Please design the lengthwise plate that ties a transport robot's lift to its wheels, one each side, 600 a year. Measure x forward from the drive axle and z from the floor.

- It stands on the base plate at z 33.
- Two cross plates, 9.53 thick, cross it at x ±79.8; they come down from above and share its height at z 128.
- Guide blocks are welded to its outer face at x ±84 to ±148, z 99 to 207. Each brings 370 N m.
- A rear caster's support is welded on from x -420 to -240.
- A wheel motor passes through: 80 square, 77 across its bevelled corners, axis at x 0, z 75, moving ±6 up and down.
- A front caster sweeps a 78 radius about x 372, 51 outboard.
- The lowered lift leaves z 175 within x ±190, and 151 at x -398.
- Leads cross at x ±216, z 115, in grommets for 32 holes.

Between the cross plates it carries 2.6 kN of shear. Dry indoor use.

Everything here lies in one plane, so the spine is a flat profile, laser-cut from 9.53 mm S355 with no bends. It runs from x -424, just past the caster's support, to x 300, which stays 10 mm clear of the front caster's sweep.

The plate reaches z 146 where the lift's rim comes low, and rises to 173 beside the lift. That lengthens the weld on each guide block from 47 to 74 mm and still leaves 2 mm under the lowered frame.

The motor needs an arch, open below, 100 wide and up to z 127. Only 46 mm of plate remains above it. With 2.6 kN over half the arch, that strip sees at most 2,600 × 50 / 3,360 = 39 MPa.

Slots from the top down to z 128, with 0.4 mm of play, take the cross plates and hold the parts square for welding.

The model, in build123d:

```python
"""Spine, drawn lying flat: x is the brief's x, y is its height z, and the thickness runs up from the sketch.

FLOOR is the top of the base plate, 33 above the floor that the robot drives on.
"""

from build123d import *

FLOOR = 33
SPINE_X = (-424, 300)
SPINE_T = 9.53
SPINE_Z = 146
SPINE_HUMP, HUMP_X = 173, 190  # their height and half length beside the lift
MOTOR_ARCH = (50, 127, 30)  # half width, top and radius of the arch over each wheel motor
BULK_X = 75
BULK_T = 9.53
LAP_Z, LAP_PLAY = 128, 0.4  # the plates cross in half-lap slots
CROSS_X = 216
CROSS_Z = 115
CROSS_D = 32
SIDES = (1, -1)  # left and right, or front and rear
CUT = Mode.SUBTRACT


def holes(points, d):
    """Round holes in the open sketch."""
    with Locations(*points):
        Circle(d / 2, mode=CUT)


def mirrored(half):
    """A whole outline from its half on the +x side."""
    return [*half, *((-x, y) for x, y in reversed(half))]


rear, front = SPINE_X
hump = mirrored([(HUMP_X + SPINE_HUMP - SPINE_Z, SPINE_Z), (HUMP_X, SPINE_HUMP)])
with BuildPart() as spine:
    with BuildSketch() as profile:
        Polygon((front, FLOOR), (front, SPINE_Z), *hump, (rear, SPINE_Z), (rear, FLOOR), align=None)
        fillet([v for v in profile.vertices() if v.Y > FLOOR + 1], 6)
        RectangleRounded(2 * MOTOR_ARCH[0], 2 * MOTOR_ARCH[1], MOTOR_ARCH[2], mode=CUT)
        with Locations(*[(s * (BULK_X + BULK_T / 2), LAP_Z) for s in SIDES]):
            Rectangle(BULK_T + LAP_PLAY, SPINE_HUMP, align=(Align.CENTER, Align.MIN), mode=CUT)
        holes([(s * CROSS_X, CROSS_Z) for s in SIDES], CROSS_D)
    extrude(amount=SPINE_T)

result = spine.part
```
